- The visible front of the column that carries a robot's touchscreen and the front ends of its two trays.
- Datum: the robot's middle line and the floor, x and z in mm.
- Stands on the deck at z 400, over a foot whose four M6 screws sit at x ±45 and ±104.
- Ends under the head's bracket, which slopes and meets this face at z 1,010.
- An emergency stop button with an M16 body and a 20 collar sits at x 0, z 953, and is struck by hand.
- Staff reach into the trays at z 650 to 920 past the column's edges.
- Someone may push the screen sideways with 80 N at z 1,100.
- White, no visible screws, wiped daily. 300 a year.

No screw may show, so this face is a plain sheet that is welded from behind to the column's sides, foot and head bracket. It is 1.5 mm DC01, laser cut and left flat, then powder coated with the column.

The foot's screws need width and the hands beside the trays need room, so the outline flares. It is 263 mm wide at the deck and 116 mm at the waist, z 880, with edges of 1,600 mm radius. An arc this large can be followed by side strips that are simply rolled.

The sideways push bends the column most near z 740, with 80 N x 360 mm = 29 N m. The sheet on edge is 128 mm wide there and offers 1.5 x 128²/6 = 4,100 mm³, so it sees about 7 MPa even alone.

The only opening is a 16.2 mm hole for the stop button. Its collar covers the edge.

CAD program (CadQuery, mm):

```python
"""Front column face."""

import math
import cadquery as cq

SHEET = 1.5
DECK_TOP = 400
COLUMN_Y = 246
WAIST_W = 116
WAIST_Z = 880
FLARE_R = 1600
STOP_Z = 953
STOP_D = 16
HEAD_H = 180
HEAD_LEAN = 23
HEAD = cq.Location((0, -213.5, 1098.5), (90 - HEAD_LEAN, 0, 0))  # x across the screen, y up it, z out of its middle
HEAD_BRACKET_T = 3
HEAD_SEAT = HEAD_H / 2 + 0.3 + HEAD_BRACKET_T
HEAD_SEAT_ORIGIN = (HEAD * cq.Location((0, -HEAD_SEAT, 0))).toTuple()[0]


def tan(degrees):
    return math.tan(math.radians(degrees))


def column_half_width(z, inset=0):
    return WAIST_W / 2 + FLARE_R - math.sqrt((FLARE_R + inset) ** 2 - (z - WAIST_Z) ** 2)


def under_head(y):
    """The height of the head bracket's underside."""
    _, seat_y, seat_z = HEAD_SEAT_ORIGIN
    return seat_z - (y - seat_y) * tan(HEAD_LEAN)


top = under_head(SHEET - COLUMN_Y)
holes = [(0, STOP_Z)]
hole_d = STOP_D + 0.2
bottom = DECK_TOP

low, middle, high = [(column_half_width(z), z) for z in (bottom, (bottom + top) / 2, top)]

plate = (
    cq.Workplane("XZ")
    .moveTo(*low)
    .threePointArc(middle, high)
    .lineTo(-high[0], high[1])
    .threePointArc((-middle[0], middle[1]), (-low[0], low[1]))
    .close()
    .pushPoints(holes)
    .circle(hole_d / 2)
    .extrude(-SHEET)
)

result = plate
```
